Inside the chest of a posed display figure, one piece has to hold the neck, the collar's dish and the front shell. It sits on a level 31.75 mm square steel bar that runs across the shoulders, and is welded to it.

Datum: the middle of the bar's top face, x to the back.
- The neck's axis leans 18° forward and meets its seat at x = 40, 18 mm up. A steel housing with a 42 mm pilot comes in from below. A clamp collar sits on top, held by two M5 screws 34 mm apart from front to back, 23 mm to the figure's left of the axis.
- The dish stands on three legs, each with an M5 screw from above, at x = -52 in the middle and at x = 26, ±60 mm across.
- The front shell's two blocks have their tops level with the datum, at x = -120, ±148 mm, and take M5 screws from above. The shell needs some adjustment.

A hand may push the head with 100 N, 222 mm up. Two a year.

Everything here is level except the neck, so I cut one flat plate and bend up a ledge at 18°. The bend sets the neck's lean, and no separate bracket has to be jigged.

The plate is 6.35 mm mild steel and the ledge is 84 mm wide. The push on the head makes about 22 Nm at the bend, on 564 mm³: 39 MPa.

Notches 7 mm wide free the ledge from the flat plate on both sides. Beside them the plate runs on to the back as two 25 mm arms, which carry the rear pair of legs. In front it spreads into two wings for the shell's screws. Their holes are 6.6 mm, so the shell can be set by 0.8 mm each way.

The housing's pilot enters a 42.2 mm hole in the ledge and is welded there. The M5 threads are tapped after welding, when the plate has stopped moving.

The part in build123d (millimetres):

```python
"""Chest carrier. Lies on the shoulder bar; carries the neck on its ledge, the neck sleeve and the front shell."""

import math
from build123d import *

PLATE_6 = 6.35
GLUE = 0.1
SET_HOLE = 6.6  # for an M5 screw on its washer: a shell can be set 0.8 each way
BAR = 31.75
CARRIER_T = PLATE_6
CARRIER_TOP = BAR / 2 + CARRIER_T
CHEST_LUG = (-120, 148)
NECK_TILT, LEDGE_X, LEDGE_R, NECK_SEAT = 18, 3, 6.5, 37
LEDGE_L, LEDGE_W, RELIEF = 68, 84, 7
HOUSING_PILOT = 42
CLAMP_FIXINGS = [(-17, -23), (17, -23)]
SLEEVE_LEGS = [(-52, 0), (26, -60), (26, 60)]


def sin(degrees):
    return math.sin(math.radians(degrees))


def tan(degrees):
    return math.tan(math.radians(degrees))


def rounded(corners):
    """Lines and tangent arcs through (x, y, radius) corners, as lists of two or three points."""
    points = [Vector(x, y) for x, y, _ in corners]
    runs, start = [], points[0]
    for before, corner, after, (_, _, radius) in zip(points, points[1:], points[2:], corners[1:]):
        a, b = (before - corner).normalized(), (after - corner).normalized()
        half = a.get_angle(b) / 2
        runs.append([start, corner + a * (radius / tan(half))])
        start = corner + b * (radius / tan(half))
        if radius:
            runs.append([runs[-1][1], corner + (a + b).normalized() * (radius / sin(half) - radius), start])
    return [*runs, [start, points[-1]]]


def path(runs):
    return [Edge.make_line(*run) if len(run) == 2 else Edge.make_three_point_arc(*run) for run in runs]


def outline(corners):
    """A flat face through (x, y, radius) corners, of which the first is sharp."""
    face = Face(Wire(path(rounded([*corners, corners[0]]))))
    return face if face.normal_at().Z > 0 else -face


NECK = Pos(LEDGE_X, 0, CARRIER_TOP + LEDGE_R) * Rot(0, -NECK_TILT, 0) * Pos(NECK_SEAT, 0, -LEDGE_R)  # from the bar's centre, half a bar below the datum


def tab_outline(size, radius):
    """A tab whose root lies along x."""
    w, h = size
    return outline([(-w / 2, 0, 0), (w / 2, 0, 0), (w / 2, h, radius), (-w / 2, h, radius)])


def carrier_outline():
    """The flat part, from one side of the ledge round to the other."""
    (x, y), w, root = CHEST_LUG, LEDGE_W / 2, LEDGE_X - RELIEF
    half = [(LEDGE_X, w, 0), (root, w, 2), (root, w + RELIEF, 2), (38, w + RELIEF, 4), (38, 74, 8), (-20, 74, 25), (x + 2, y + 20, 12), (x - 17, y - 2, 12), (-66, 48, 25)]
    return [*half, *((a, -b, r) for a, b, r in half[::-1])]


x, y = CHEST_LUG
with BuildPart() as carrier:
    extrude(outline(carrier_outline()), CARRIER_T)
    with BuildSketch(Plane.YZ.offset(LEDGE_X)):
        Rectangle(LEDGE_W, CARRIER_T, align=(Align.CENTER, Align.MIN))
    revolve(axis=Axis((LEDGE_X, 0, CARRIER_T + LEDGE_R), (0, -1, 0)), revolution_arc=NECK_TILT)
    with BuildSketch(Plane(Pos(0, 0, -BAR / 2) * NECK)):
        add(Pos(-NECK_SEAT, 0) * Rot(0, 0, -90) * tab_outline((LEDGE_W, LEDGE_L), 12))
        Circle(HOUSING_PILOT / 2 + GLUE, mode=Mode.SUBTRACT)
        with Locations(*CLAMP_FIXINGS):
            Circle(2.5, mode=Mode.SUBTRACT)
    extrude(amount=-CARRIER_T)
    with Locations((x, -y), (x, y)):
        Hole(SET_HOLE / 2)
    with Locations(*SLEEVE_LEGS):
        Hole(2.5)

result = carrier.part
```
